As the outer half of a prosthetic index or middle finger, this piece swings 0 to 90° on a 5 mm pin (x 0, z 0; z to the finger's back, y toward the thumb), is pulled shut by a 0.6 mm line arriving at x −2, z −4.5 and opened by a latex band 1.2 mm thick. It straddles a 5.6 mm tongue of 6 mm radius, which has a foot out to x 2, z −6.5 (6.8 mm from the pin) and carries the band's other post up to x 4.4 and z 9.8 on a seat at z 6.4; the finger's body, 12.2 mm wide, ends at x −6.05 and must stop it both ways. The pin has a 6.6 × 4.5 × 1.3 mm head, 9.2 mm from its seat to the wall that its barb catches, and the barb points up and 25° back; the end meets a thumb from below, takes 25 N backward at x 26, may reach x 40, and 40 are made a year.

The tip is PLA, printed back up on support, with the last finger joint as a fixed 34° bend. It reaches about 34 mm from the pin.

The rear is a fork, 12.2 mm wide with a 6.2 mm slot. Above the pin its shoulders are square and meet the body when open. Below it is round, and at 90° the flat underside lies against the same face. Bent back, 25 × 26 / 6 = 108 N reach the pin. The cheeks have 1.5 mm pockets for head and barb, which leaves 1.5 mm of wall on each side: 108 / (2 × 1.5 × 5) = 7 MPa.

The line is tied round a 3.5 mm bar at x 12, z 1, with 1.8 mm of room round it. The band hooks on a post that ends at x 14.3, in a recess with its floor at z 6.4.

Under the end is a flat pad, turned 20° toward the thumb. The fork's top edge is thin.

The model, in CadQuery:

```python
"""Long fingertip."""

import math
import cadquery as cq

MIDDLE_R = 6
TONGUE_W = 5.6
SIDE_PLAY = 0.3                      # on each side of the tongue
SLOT_W = TONGUE_W + 2 * SIDE_PLAY
PIN_D = 5
BORE_PLAY = 0.4                      # on the width of the keyway that the barb passes through
SEAT_PLAY = 0.3                      # on the diameter and round the head, where the pin stands still
HEAD_SIDE = 0.8
PIN_FLAT = 0.5                       # the flat lies on the bed, and keys the pin in its walls
LATCH_T = 1.1
LATCH_H = 2
PIN_LEAN = 25                        # of the pin, so that the load is square to its flat and passes by its latch
LATCH_UP = -90 - PIN_LEAN
LATCH_SUNK = 0.1                     # under the pin's round
LATCH_GAP = (0.4, 0.8)               # behind it, at root and barb: pressed home, with the pin's play, the barb is clear by 0.5
BARB = 0.45
LEAD_IN = 0.4
FORK_POCKET = 1.5                    # for head and barb, in each side of a fork
WINDOW_W, WINDOW_L = 3, 2.4          # takes a 2.5 mm screwdriver
POST_W, POST_HOOK = 3.4, 0.7
BUTT_RELIEF = 0.2                    # the post's butt end steps back so far above its foot, which stands 1.4 clear of the tongue's post
MIDDLE_SEAT = 6.4
TIP_POST = (14.3, 5.8, 9.6, 1.5)
RECESS_X = 16.6
TIP_W = 12.2
TIP_TOP = 9
TIP_STRAIGHT, TIP_BEND_R = 14, 14
FINGER_BEND = 34
LONG_END = 12
FINGER_ROWS = ([(0.5, 0.99, 8.8, -5.7, 2.8), (1, 0.95, 8, -5, 3.3)],
               [(0.5, 0.85, 6.9, -4.3, 3.5), (1, 0.71, 5.4, -3.8, 3.4)])
PAD_BACK, PAD_SLOPE, PAD_TURN, PAD_EDGE_R = 1.4, 31, 20, 0.8
TIP_BACK, TIP_PAD_R, TIP_END_R = 0.38, 2.4, 3   # the back's radius as a share of the width
TIP_CLEAR = 7.1                      # room for the tongue in the fork
TIE_X, TIE_Z, TIE_D, TIE_W, TIE_ROOM = 12, 1, 3.5, 4.4, 1.8   # the bar that the line is tied to; this high, it keeps its lever when shut
TIE_STRIP = (3.2, 1.2)               # closes the underside over the knot, and leaves a slot to thread it by


def sin(degrees):
    return math.sin(math.radians(degrees))


def cos(degrees):
    return math.cos(math.radians(degrees))


def across(y):
    """A side-view plane (x, z) at y; it extrudes toward -y."""
    return cq.Workplane("XZ", origin=(0, y, 0))


def pin_at(head_y, latch):
    """A snap pin across its joint, with its head's seat at head_y and its latch turned away from the load."""
    return cq.Location((0, head_y, 0), (0, 1, 0), latch)


def post(seat, hook, butt, top, butt_r):
    """A band post on its seat. One end overhangs as a hook; the other is the butt."""
    foot, crown = (hook - POST_HOOK, butt), (hook, butt + BUTT_RELIEF)
    plans = []
    for z, (end, back) in ((seat - 0.3, foot), (seat + 0.9, foot), (seat + 1.8, crown), (top, crown)):
        plan = (
            cq.Sketch()
            .rect(end - back, POST_W)
            .vertices(">X").fillet(POST_W / 2 - 0.1)
            .reset()
            .vertices("<X").fillet(butt_r)
            .reset()
        )
        plans.append(plan.moved(cq.Location(((end + back) / 2, 0, z))))
    return (
        cq.Workplane("XY")
        .placeSketch(*plans)
        .loft(ruled=True)
        .faces(">Z").edges().chamfer(0.25)
    )


def rounded_section(width, top, bottom, top_r, bottom_r):
    """A digit's cross-section: round on its back, nearly square on its pad."""
    return (
        cq.Sketch()
        .push([(0, (top + bottom) / 2)])
        .rect(width, top - bottom)
        .reset()
        .vertices(">Y").fillet(top_r)
        .reset()
        .vertices("<Y").fillet(bottom_r)
        .reset()
    )


def pin_section(grow=0):
    """Across a pin, or grown for its hole: round, with the flat that it is printed on."""
    r = PIN_D / 2 + grow
    flat = PIN_FLAT - r
    half = math.sqrt(r**2 - flat**2)
    return cq.Sketch().arc((-half, flat), (0, r), (half, flat)).close().assemble()


def keyway(length):
    """Lets the barb pass through a bore, on the side that the load doesn't press on"""
    return cq.Workplane("XY").box(
        PIN_D / 2 + BARB + SEAT_PLAY, length, LATCH_H + BORE_PLAY, centered=(False, True, True)
    )


def head_seat(wall, reach):
    """The head's pocket, and the hole through the first wall."""
    hole = cq.Workplane("XZ").placeSketch(pin_section(SEAT_PLAY / 2)).extrude(-wall - 0.1)
    return (
        cq.Workplane("XZ")
        .center(0, PIN_FLAT / 2)
        .rect(PIN_D + 2 * HEAD_SIDE + SEAT_PLAY, PIN_D - PIN_FLAT + SEAT_PLAY)
        .extrude(reach)
        .union(hole)
        # the 5 mm pin's barb needs a way through
        .union(keyway(wall + 0.2).translate((0, wall / 2, 0)))
    )


def far_seat(mouth, end):
    """The pin's hole in a further wall, with a lead-in at its mouth."""
    sections = [
        pin_section(SEAT_PLAY / 2 + flare).moved(cq.Location((0, 0, -y)))
        for y, flare in ((mouth - 0.1, LEAD_IN + 0.1), (mouth + LEAD_IN, 0), (end, 0))
    ]
    return cq.Workplane("XZ").placeSketch(*sections).loft(ruled=True)


def barb_window(catch, reach):
    """The barb springs out here, and a screwdriver reaches it through the cheek's outer face."""
    x = PIN_D / 2 - LATCH_SUNK - LATCH_T - LATCH_GAP[1]
    return cq.Workplane("XY", origin=(x, catch, 0)).box(
        reach, WINDOW_L, WINDOW_W, centered=(False, False, True)
    )


def station(angle, run=0):
    """Across a tip, so far round its fixed bend and beyond it."""
    x = TIP_STRAIGHT + TIP_BEND_R * sin(angle) + run * cos(angle)
    z = -TIP_BEND_R * (1 - cos(angle)) - run * sin(angle)
    return cq.Plane(origin=(x, 0, z), xDir=(0, 1, 0), normal=(cos(angle), 0, -sin(angle)))


def finger_pad(end):
    """The flat under a finger's end; its z points out of it."""
    return cq.Plane(
        station(FINGER_BEND, end - PAD_BACK).location
        * cq.Location((0, 0, 0), (1, 0, 0), PAD_SLOPE)
        * cq.Location((0, 0, 0), (0, 1, 0), PAD_TURN)
    )


def fingertip(width, bend, end, bend_rows, end_rows, flat):
    """Fork, band recess, fixed bend and flat pad."""
    rows = [(station(0), 1, TIP_TOP, -MIDDLE_R, TIP_PAD_R)]
    rows += [(station(share * bend), *rest) for share, *rest in bend_rows]
    rows += [(station(bend, share * end), *rest) for share, *rest in end_rows]
    sections = [
        rounded_section(share * width, back, pad, TIP_BACK * share * width, pad_r).moved(plane.location)
        for plane, share, back, pad, pad_r in rows
    ]
    wires = [face.outerWire() for section in sections for face in section]
    tip = cq.Workplane(obj=cq.Solid.makeLoft(wires))
    tip = tip.faces("%PLANE").faces(">X").edges().fillet(TIP_END_R)
    tip = tip.cut(cq.Workplane(flat).rect(60, 60).extrude(30))
    tip = tip.faces(cq.selectors.ParallelDirSelector(flat.zDir)).edges().fillet(PAD_EDGE_R)
    tip = tip.union(
        cq.Workplane(station(0))
        .placeSketch(rounded_section(width, TIP_TOP, -MIDDLE_R, TIP_BACK * width, TIP_PAD_R))
        .extrude(-TIP_STRAIGHT - MIDDLE_R)
    )

    # the fork is round below the pin and square above it, where it stops the joint open
    tip = tip.cut(
        across(width)
        .moveTo(-MIDDLE_R, 0)
        .threePointArc((-MIDDLE_R * cos(45), -MIDDLE_R * sin(45)), (0, -MIDDLE_R))
        .lineTo(0, -2 * MIDDLE_R)
        .lineTo(-2 * MIDDLE_R, -2 * MIDDLE_R)
        .lineTo(-2 * MIDDLE_R, 0)
        .close()
        .extrude(2 * width)
    )
    slot_x = TIP_POST[1] - 0.6
    tip = tip.cut(
        across(SLOT_W / 2)
        .moveTo(-9, -9)
        .lineTo(TIP_CLEAR, -9)
        .lineTo(TIP_CLEAR, 0)
        .tangentArcPoint((slot_x, math.sqrt(TIP_CLEAR**2 - slot_x**2)), relative=False)
        .lineTo(slot_x, 12)
        .lineTo(-9, 12)
        .close()
        .extrude(SLOT_W)
    )

    # band recess and post
    tip = tip.cut(
        cq.Workplane("XY", origin=(0, 0, MIDDLE_SEAT))
        .rect(2 * RECESS_X, SLOT_W)
        .extrude(5)
        .edges("|Z").fillet(2.8)
    )
    tip = tip.union(post(MIDDLE_SEAT, *TIP_POST))

    # the pin's seats in both cheeks, with a pocket for its head and one for its barb
    seat = width / 2 - FORK_POCKET
    for tool in (
        head_seat(seat - SLOT_W / 2, width),
        far_seat(seat + SLOT_W / 2, width),
        barb_window(2 * seat, PIN_D - 1),
    ):
        tip = tip.cut(tool.val().moved(pin_at(-seat, LATCH_UP)))

    # a way round the tie bar
    room = TIE_D / 2 + TIE_ROOM
    bar = across(TIE_W).center(TIE_X, TIE_Z).circle(TIE_D / 2).extrude(2 * TIE_W)
    strip = (
        cq.Workplane("XY", origin=(TIE_X - 0.4, 0, -MIDDLE_R))
        .box(TIE_STRIP[0], TIE_W, 2 * TIE_STRIP[1])
        .edges("|Y").fillet(0.5)
    )
    way_round = (
        cq.Workplane("XY", origin=((TIE_X + room) / 2, 0, TIE_Z + room - 15 / 2))
        .box(TIE_X + room, TIE_W, 15)
        .edges("|Y").fillet(2.5)
        .cut(bar)
        .cut(strip)
    )
    return tip.cut(way_round)


result = fingertip(TIP_W, FINGER_BEND, LONG_END, *FINGER_ROWS, finger_pad(LONG_END))
```
